A robot's wrist turns its drives round corners with bought mitre gears. This hub carries one of them and serves in two places. Distances are from the apex of the gear's cone.

- Gear: at 24 to 34 mm, bore 30.04 mm with two flats 27 mm apart; it must run true. A 0.5 mm shim lies behind it.
- Ball bearing 40 x 68 x 15 at 48 to 63 mm; its inner ring turns with the hub and is 49 mm across.
- Shaft from behind, up to 42 mm: 25 mm across, two flats 21.9 or 21.96 mm apart; it slides in.
- In one place a needle bearing, 21 mm outside and 16 mm long, sits in the front of the hub and steadies a thin inner shaft.
- 10 Nm both ways, up to 3,700 rpm, in grease.
- 2,000 a year.

Running true matters most, so the round seat both centres and drives the gear. It is ground to 30.08 mm, a 0.04 mm press fit. The flats beside it are 26.8 mm apart and stand 0.1 mm free on each side; they would catch the gear if it slipped.

A 46 mm collar from 34.5 to 48 mm backs the shim on one side and the bearing's inner ring on the other. The bearing seat is 40.02 mm. From the rear, a bore with flats 22 mm apart runs up to 44 mm. It can't be broached: it is 25 mm across and the front bore is narrower, so no broach can pass through. The flats are slotted from the rear instead, and against the front bore's step the tool would have no room to run out. A groove 26 mm across, from 41 to 44 mm, gives it that room and leaves 19 mm of flats to drive. The front bore, 20.98 mm, grips the needle bearing. Between it and the gear's flats only 2.9 mm of metal remains, one reason for tempered 42CrMo4. One shape for both places doubles the batch.

The part in CadQuery (millimetres):

```python
"""Large bevel."""

import math
import cadquery as cq

LEAD_IN = 0.6  # chamfer on seats, spigots and shaft ends

FLATS = {15: 12, 20: 17, 25: 22, 30: 27, 40: 37}  # across the two driving flats of a shaft end
GEAR_ROOM = 0.2  # off the flats in a pressed gear, whose round seat centres and drives it
SLIP = 0.04
TIGHT = 0.02
MITRE_BORE = 30
BEVEL_FRONT = 24
BEVEL_BACK = 34
MITRE_SEAT, SHIM_T = MITRE_BORE + SLIP + 2 * TIGHT, 0.5
OUTSIDE = [(MITRE_SEAT, BEVEL_BACK + SHIM_T), (46, 48), (40 + TIGHT, 63)]
INSIDE = [(21 - TIGHT, 41), (26, 44), (FLATS[25], 63)]  # the flats are slotted from the rear into the groove


def contour(start, steps, way):
    """(radius, z) along the steps of a turned shape, with a lead-in on each edge that stands out. way: 1 outside, -1 inside."""
    points, sizes = [], [-way * math.inf, *(d for d, _ in steps), -way * math.inf]
    for before, after, (d, z) in zip(sizes, sizes[2:], steps):
        r, low = d / 2, d / 2 - way * LEAD_IN
        points += [(low, start), (r, start + LEAD_IN)] if way * (d - before) > 3 * LEAD_IN else [(r, start)]
        points += [(r, z - LEAD_IN), (low, z)] if way * (d - after) > 3 * LEAD_IN else [(r, z)]
        start = z
    return points


def turn(start, outside, inside):
    """Revolves a turned shape."""
    points = contour(start, outside, 1) + contour(start, inside, -1)[::-1]
    return cq.Workplane("XZ").polyline(points).close().revolve(360, (0, 0, 0), (0, 1, 0))


def flatted_bore(d, start, end):
    """A hub's bore with two driving flats."""
    flats = cq.Workplane("XY", origin=(0, 0, start)).rect(2 * d, FLATS[d]).extrude(end - start)
    return cq.Workplane("XY", origin=(0, 0, start)).circle(d / 2 + SLIP / 2).extrude(end - start).intersect(flats)


def flats_cutter(d, start, end, room=SLIP):
    y = (FLATS[d] - room + 10) / 2
    return cq.Workplane("XY", origin=(0, 0, start)).pushPoints([(0, -y), (0, y)]).rect(d + 2, 10).extrude(end - start)


shaft = 25
start = INSIDE[0][1]

hub = (
    turn(BEVEL_FRONT, OUTSIDE, INSIDE)
    .cut(flatted_bore(shaft, start, INSIDE[-1][1]))
    .cut(flats_cutter(MITRE_BORE, BEVEL_FRONT, OUTSIDE[0][1], GEAR_ROOM))
)

result = hub
```
